A small catch holds the lid on a pool robot's filter basket, and wet fingers turn it at every emptying. The datum is the pivot and the lid's top face; mm.

- The pivot is a fixed plastic stub, 5 across, that rises 3.65 above the lid's face. A washer 9 across is screwed onto its top.
- An O-ring, 5 x 1.5, lies under the washer. It needs a gap of 1.15 to press the catch down.
- The lid's straight edge runs 6 from the pivot. Shut, the catch must reach well over it; turned by 90°, it must clear it.
- The lid has a shallow conical dimple, 2.8 across and 0.5 deep, 10 from the pivot, to mark the shut position.
- It must stay shut under vibration and pump flow, without tools.
- Chlorine, salt, grit.
- Make 6,000 a year.

Rubbing on a plastic stub in gritty water suits acetal, which is slippery and takes up little water. Chlorine is its weak side: over the years it turns acetal chalky, and can crack it under load. The pool is cool and the O-ring presses only lightly, so a copolymer grade is acceptable here, but a chalky or cracked clip must be replaced. The clip is one small moulding, parted at its underside.

It is a flat lever 19 long, 9 wide and 2.5 thick. That thickness leaves the 1.15 gap under the washer for the O-ring. Its 5.2 hole turns freely on the stub, because the screw tightens on the stub and not on the clip.

Shut, the lever reaches 14.5 from the pivot and covers 8.5 of the lid. Turned by 90°, its half width of 4.5 stays 1.5 clear of the lid's edge.

A conical nub, 2.6 across and 0.4 high, drops into the lid's dimple. The O-ring lets it ride out when turned, and holds it there otherwise. A rib 6 high above the nub gives the fingers a grip.

CAD program (CadQuery, mm):

```python
"""Turn clip."""

import math
import cadquery as cq

PANEL = 2.5
TURN_STUB = 5
TURN_CLIP_L, NUB_D, NUB_H = 10, 2.6, 0.4  # shut, its nub lies in a dimple of the lid


def post(d, height, lean=0.6):
    """A drafted boss or core pin, d across at z = 0; a negative height hangs down."""
    end_r = d / 2 - abs(height) * math.tan(math.radians(lean))
    return (
        cq.Workplane("XZ")
        .polyline([(0, 0), (d / 2, 0), (end_r, height), (0, height)])
        .close()
        .revolve(360, (0, 0), (0, 1))
    )


clip = (
    cq.Workplane("XY")
    .moveTo(-TURN_CLIP_L / 2, 0)
    .slot2D(TURN_CLIP_L + 9, 9)
    .moveTo(0, 0)
    .circle(TURN_STUB / 2 + 0.1)
    .extrude(PANEL)
)
grip = cq.Workplane("XY", origin=(-TURN_CLIP_L, 0, PANEL)).rect(8, 2).extrude(6, taper=1)
nub = post(NUB_D, -NUB_H, 60).translate((-TURN_CLIP_L, 0, 0))

result = clip.union(grip).union(nub)
```
